- Houses the electronics on a crawler's deck, in rain and spray at 0 to 40 °C.
- Datum: middle of the underside; x right as seen from the front, y rearward.
- Board: 100 × 54 × 1.6 mm, its corners cropped by 8 mm and its rear edge notched for the wires from x 8 to 25, as deep as y 11; held at (±33, ±15); plugs stand 9.8 mm above it. Two motor drivers, at (−37, 6.5) and (37, −6.5), give off up to 2.7 W each through the board's underside, into pads to be squeezed to 0.8 mm.
- Deck: 6 mm aluminium, reachable from below. Wires rise through a 22 mm hole at (16.5, 18).
- Front: an M20 panel socket at x −11 and an M12 gland at x −40. Rear: M12 glands at x −21 and 37. Gland threads are 8 mm long.
- Lid: 4 mm thick, on a 2 mm foam gasket; a rim under it reaches 2.5 mm down, into the room with 0.2 mm of play.
- Room: a water fitting stands at x 57.5, and the round strainer on its front at x 56.25.
- 40 a year.

The drivers' heat has to get out of a sealed box, so I mill it from solid 6061 and use the floor as the heat path. Two pedestals rise to 7.2 mm, 0.8 mm under the board, which rests on bosses at 8 mm.

Outside it is 112 × 68 × 44 mm, with 4 mm walls and a 3 mm floor. That stops 1.5 mm short of the water fitting but only 0.25 mm short of its strainer, so the 112 mm may come out smaller, never larger. The ports sit at 25.5 mm, so an M12 thread reaches down to 19.5 mm and just passes over the plugs, whose tops are at 19.4 mm.

A post in each corner takes an M3 lid screw from above and an M4 deck screw from below, so no screw opens into the room. Stops 1.3 mm high on the posts limit the foam's squeeze to 35 %. O-ring grooves surround the wire hole and the M20 port. Inner corners of 5.5 mm radius let a 10 mm cutter clear the room down to the pedestals. Only 9 mm is left between these and the walls, so an 8 mm cutter has to finish the 41 mm depth.

CAD program (CadQuery, mm):

```python
"""Box."""

import math
import cadquery as cq

SIDES = (-1, 1)
PITCH = {3: 0.5, 4: 0.7}
CORD, GROOVE_W, GROOVE_H = 1.5, 2, 1.15  # static O-rings, squeezed 23 %
GLAND = 12
BOX_X = -16.5
BOX_W = 112
BOX_L = 68
BOX_H = 44
BOX_R = 4
GASKET_GAP = 1.3
LID_STOP = 6
PORT_Z = 25.5
SOCKET_X = -11
SOCKET_THREAD = 20
FRONT_GLAND_X = -40
PORT_SEAL = 23
BOX_WALL, BOX_FLOOR, POST_R, BOX_FILLET, REAR_GLANDS = 4, 3, 6, 5.5, (-21, 37)
POSTS = [(a * 51, b * 29) for a in SIDES for b in SIDES]
BOARD_Z = 8
BOARD_BOSS = 8
BOARD_HOLES = [(a * 33, b * 15) for a in SIDES for b in SIDES]
RISER = (-BOX_X, 18)
RISER_D = 22
RISER_SEAL = 25
DRIVERS = [(s * 37, s * -6.5) for s in SIDES]
PAD_D = 12
PAD_GAP = 0.8
PAD_Z = BOARD_Z - PAD_GAP


def tapped(body, workplane, points, size, depth):
    """A blind thread, and its tap drill two pitches further."""
    return (
        body.copyWorkplane(workplane)
        .pushPoints(points)
        .hole(size, depth)
        .pushPoints(points)
        .hole(tap_drill(size), depth + 2 * PITCH[size])
    )


def tap_drill(size):
    return round((size - PITCH[size]) * 20) / 20


def ring_groove(body, workplane, centre, bore, depth):
    """Face groove for an O-ring of that bore."""
    return (
        body.copyWorkplane(workplane)
        .moveTo(*centre)
        .circle((bore + CORD + GROOVE_W) / 2)
        .circle((bore + CORD - GROOVE_W) / 2)
        .cutBlind(depth)
    )


def box_room():
    """The inside, with a post in each corner."""
    floor = cq.Workplane("XY", origin=(0, 0, BOX_FLOOR))
    height = BOX_H - BOX_FLOOR
    posts = floor.pushPoints(POSTS).circle(POST_R).extrude(height)
    return (
        cq.Workplane("XY", origin=(0, 0, BOX_FLOOR))
        .rect(BOX_W - 2 * BOX_WALL, BOX_L - 2 * BOX_WALL)
        .extrude(height)
        .cut(posts)
        .edges("|Z")
        .fillet(BOX_FILLET)
    )


bottom = cq.Workplane("XY")
front = cq.Workplane("XZ", origin=(0, -BOX_L / 2, 0))
back = cq.Workplane("ZX", origin=(0, BOX_L / 2, 0))

box = (
    cq.Workplane("XY")
    .rect(BOX_W, BOX_L)
    .extrude(BOX_H)
    .edges("|Z")
    .fillet(BOX_R)
    .cut(box_room())
)

for driver in DRIVERS:
    boss = min(BOARD_HOLES, key=lambda p: math.dist(p, driver))
    dx, dy = boss[0] - driver[0], boss[1] - driver[1]
    pad = (
        cq.Workplane("XY")
        .center(driver[0] + dx / 2, driver[1] + dy / 2)
        .slot2D(math.hypot(dx, dy) + PAD_D, PAD_D, math.degrees(math.atan2(dy, dx)))
        .extrude(PAD_Z)
    )
    box = box.union(pad)

box = box.union(
    cq.Workplane("XY").pushPoints(BOARD_HOLES).circle(BOARD_BOSS / 2).extrude(BOARD_Z)
)
box = tapped(box, cq.Workplane("XY", origin=(0, 0, BOARD_Z)), BOARD_HOLES, 3, 5.2)

box = box.union(
    cq.Workplane("XY", origin=(0, 0, BOX_H))
    .pushPoints(POSTS)
    .circle(LID_STOP / 2)
    .extrude(GASKET_GAP)
)
box = tapped(box, cq.Workplane("XY", origin=(0, 0, BOX_H + GASKET_GAP)), POSTS, 3, 8)
box = tapped(box, cq.Workplane("XY").workplane(invert=True), POSTS, 4, 11.5)

box = box.copyWorkplane(bottom).moveTo(*RISER).circle(RISER_D / 2).cutBlind(BOX_FLOOR)
box = ring_groove(box, bottom, RISER, RISER_SEAL, GROOVE_H)

box = box.copyWorkplane(front).pushPoints([(SOCKET_X, PORT_Z)]).hole(SOCKET_THREAD, BOX_WALL)
box = ring_groove(box, front, (SOCKET_X, PORT_Z), PORT_SEAL, -GROOVE_H)
box = box.copyWorkplane(front).pushPoints([(FRONT_GLAND_X, PORT_Z)]).hole(GLAND, BOX_WALL + 4)
box = (
    box.copyWorkplane(back)
    .pushPoints([(PORT_Z, x) for x in REAR_GLANDS])
    .hole(GLAND, BOX_WALL + 4)
)

result = box
```
